Each end of an air cylinder's piston carries one of these soft stops, which keeps metal off metal if the slide's outside shock absorbers have been backed off; that makes 2,400 a year. It must hold itself on a boss with an 11 mm lip and a groove 9 mm across and 1.6 mm wide, inside a 20 mm bore, and it lands on a flat cap face 20 mm across with a 12 mm air chamber that opens to 14 mm at the mouth. The piston has to start again from that position on air fed through the chamber, at up to 0.9 MPa, lightly oiled or dry, from -5 to 70 °C.

A flat ring is enough, so it is cut from 1.5 mm NBR strip on a steel-rule die, which is cheap tooling for 2,400 pieces. NBR stands oil and this temperature range. At 90 Shore A it is hard enough to stay in its groove.

The hole is 8.5 mm. It stretches over the 11 mm lip and closes on the 9 mm groove, still about 6% stretched, so it needs no glue. The outside is 18 mm, which leaves 1 mm to the bore all round.

A plain ring would seal against the cap. Air would then act only on the 14 mm mouth, 154 of the piston's 314 mm². At the rod end the 8 mm rod takes 50 mm² off both, which leaves 104 of 264 mm². Two notches, 3 mm wide and 3 mm deep, reach in to a 12 mm circle. They overlap the mouth and let air out to the rim, so the piston starts with most of its area.

CAD program (CadQuery, mm):

```python
"""Bumper. 90 Shore A. Two vents let the air past while it lies on a cap, so that the piston starts with most of its area."""

import cadquery as cq

BUMPER_OD, BUMPER_ID, BUMPER_T = 18, 8.5, 1.5  # free size
VENT_W, VENT_DEPTH = 3, 3

bumper = (
    cq.Workplane("XY")
    .circle(BUMPER_OD / 2)
    .circle(BUMPER_ID / 2)
    .extrude(BUMPER_T)
    .faces(">Z")
    .workplane()
    .pushPoints([(BUMPER_OD / 2, 0), (-BUMPER_OD / 2, 0)])
    .slot2D(2 * VENT_DEPTH, VENT_W)
    .cutThruAll()
)

result = bumper
```
